The cast base of a floor-standing robot has a service window at shin height, through which fitters reach switches and wiring. Design its cover.

The window is 262 x 166 mm with rounded corners, in a flat vertical face. Measured from the window's centre, four tapped M6 holes lie at ±145 mm across and ±89 mm up and down. The face narrows upward, from 319 mm wide just above the foot to 309 mm at its top edge, 106 mm above the centre. The base's foot begins 107 mm below the centre, and the cover may stand at most 45 mm off the face.

Boots, brooms and hand trucks will hit it, and somebody will step on it. Glass dust must stay out; a bead of liquid sealant is allowed on the joint. Nothing should stick out that can catch a hose. Fitters remove it with a hex key, perhaps twice a year. We need 1,000 a year.

Kicks and the odd boot rule out a flat sheet, which would dent and open the joint. This is a shallow box, sand cast in A356: 316 x 204 mm and 34 mm deep, with 6 mm walls and face. The deep rim stiffens it all round and bears on the base outside the window. Near the top its sides overhang the narrowing face by up to 3 mm, which leaves about half of the 6 mm rim to bear there and take the bead.

Each corner holds a solid post 26 mm across that runs the full depth. The M6 screws pass through these posts, so tightening them presses metal on metal and doesn't bend the face. Their heads are countersunk, and the outer edges are rounded to 4 mm, so a hose slides off.

The outside leans in by 1.1° and the inside by 2°, so that the pattern draws. The only machining is drilling and countersinking in a jig, plus one tapped M8 hole in the face. That hole goes right through, so an M8 x 10 button-head screw must close it against the dust; its domed head stands only 4.4 mm proud, and a hose slides over it. With a longer M8 screw in its place, fitters can pull the cover off its sealant.

The part in FreeCAD (millimetres):

```python
"""Base cover."""

import math

import FreeCAD as App
import Part
from FreeCAD import Vector


def grid(us, vs):
    return [(u, v) for u in us for v in vs]


PITCH = {3: 0.5, 4: 0.7, 5: 0.8, 6: 1, 8: 1.25, 10: 1.5, 12: 1.75, 16: 2, 20: 2.5}
CLEARANCE = {3: 3.4, 4: 4.5, 5: 5.5, 6: 6.6, 8: 9, 10: 11, 12: 13.5, 16: 17.5, 20: 22}
DRAFT = 1.1
BOX_COVER = (316, 204)
BASE_COVER_DEPTH = 34
BASE_COVER_SCREWS = grid((-145, 145), (-89, 89))  # M6, ISO10642
COVER_PLUG = [(-90, 0)]  # M8 x 10, ISO7380


def ridge(width, length, height, inset):
    """A bar along Y whose two long sides lean in by inset over its height."""
    u, v = width / 2, -length / 2
    outline = Part.makePolygon([
        Vector(-u, v, 0),
        Vector(u, v, 0),
        Vector(u - inset, v, height),
        Vector(-u + inset, v, height),
        Vector(-u, v, 0),
    ])
    return Part.Face(outline).extrude(Vector(0, length, 0))


def crossed_ridges(size, lengths, height, inset):
    """One bar drafted in X and one drafted in Y, both centred on the origin."""
    along_y = ridge(size[0], lengths[1], height, inset)
    along_x = ridge(size[1], lengths[0], height, inset)
    return along_y, along_x.rotated(Vector(0, 0, 0), Vector(0, 0, 1), 90)


def tap(level, points, m, length):
    """The tapped holes of a bolted joint; blind ones run three and a half pitches past the tip."""
    depth = length + 3.5 * PITCH[m]
    return [Part.makeCylinder(m / 2, depth, Vector(x, y, level - depth)) for x, y in points]


def clear(level, points, m, thick):
    """The plain holes of a bolted joint, from the joint's face outward, with the seats of the heads."""
    holes = []
    for x, y in points:
        hole = Part.makeCylinder(CLEARANCE[m] / 2, thick, Vector(x, y, level))
        seat = Part.makeCone(m / 2, 1.12 * m, 0.62 * m, Vector(x, y, level + thick - 0.62 * m))
        holes += [hole, seat]
    return holes


def base_cover_skin():
    radius = 10
    inset = BASE_COVER_DEPTH * math.tan(math.radians(DRAFT))
    straight = (BOX_COVER[0] - 2 * radius, BOX_COVER[1] - 2 * radius)
    along_y, along_x = crossed_ridges(BOX_COVER, straight, BASE_COVER_DEPTH, inset)

    # drafted round corners, a quarter of a cone each
    corners = []
    for i, (sx, sy) in enumerate([(1, 1), (-1, 1), (-1, -1), (1, -1)]):
        corner = Part.makeCone(radius, radius - inset, BASE_COVER_DEPTH, Vector(0, 0, 0), Vector(0, 0, 1), 90)
        corner.rotate(Vector(0, 0, 0), Vector(0, 0, 1), 90 * i)
        corner.translate(Vector(sx * straight[0] / 2, sy * straight[1] / 2, 0))
        corners.append(corner)

    skin = along_y.multiFuse([along_x] + corners).removeSplitter()
    if skin.ShapeType != "Solid":
        skin = skin.Solids[0]
    rim = [e for e in skin.Edges if e.CenterOfMass.z > BASE_COVER_DEPTH - 0.001]
    return skin.makeFillet(4, rim)


def base_cover_room():
    height = BASE_COVER_DEPTH - 6
    inset = height * math.tan(math.radians(2))
    size = (BOX_COVER[0] - 12, BOX_COVER[1] - 12)
    along_y, along_x = crossed_ridges(size, (size[0] + 20, size[1] + 20), height, inset)
    # the screw posts take up the corners of the room
    posts = [Part.makeCone(13, 13 + inset, height, Vector(x, y, 0)) for x, y in BASE_COVER_SCREWS]
    return along_y.common(along_x).cut(posts)


piece = base_cover_skin().cut(base_cover_room())
piece = piece.cut(clear(0, BASE_COVER_SCREWS, 6, BASE_COVER_DEPTH))
piece = piece.cut(tap(BASE_COVER_DEPTH, COVER_PLUG, 8, 10))

result = piece.removeSplitter()
Part.show(result)
```
